Two rails run under an outdoor table top, 376 mm apart between their inside faces, and need a cross member near one end to keep them parallel and upright when someone leans on the table's side with 100 N. The rails are 48 mm deep and 24 mm thick, and each has an upright pocket 25.3 mm high, 8.3 mm wide and 17 mm deep at half its depth, centred 12 mm from the rail's end. Legs hinge on the rails' outer faces, so nothing may stick out past those or past the rail ends. We build 300 tables a year, each with one of these.

To stop the rails from leaning over, the batten should be as deep as they are, so I make it 48 mm high. At 24 mm thick, centred on the pockets, its outer face comes flush with the rail ends and it can come from the same planed board as the rails.

The material is teak with the grain lengthwise. The shoulders are 376 mm apart and set the rail spacing, so they are the one length to hold closely.

Each end has a tenon 25 x 8 mm and 16 mm long. That leaves 0.3 mm of play in the pocket for epoxy and 1 mm at its floor. The square shoulder round the tenon bears on the rail and resists tilting. The four long edges are rounded to 2 mm, for hands and for varnish.

The part in FreeCAD (millimetres):

```python
"""Batten."""

import FreeCAD as App
import Part
from FreeCAD import Vector

BOARD = 24
PITCH = 50
TENON_L = 16
EDGE_R = 2
RAIL_H = 48
RAIL_Y = 4 * PITCH
BATTEN_TENON = (25, 8)
BATTEN_SPAN = 2 * RAIL_Y - BOARD
span = BATTEN_SPAN
width = RAIL_H
thickness = BOARD
tenon = BATTEN_TENON
edge_r = EDGE_R


def centred_box(length, width, height):
    corner = Vector(-length / 2, -width / 2, -height / 2)
    return Part.makeBox(length, width, height, corner)


body = centred_box(span, width, thickness)
long_edges = [e for e in body.Edges if e.BoundBox.XLength > span / 2]
body = body.makeFillet(edge_r, long_edges)

result = body.fuse(centred_box(span + 2 * TENON_L, *tenon)).removeSplitter()
Part.show(result)
```
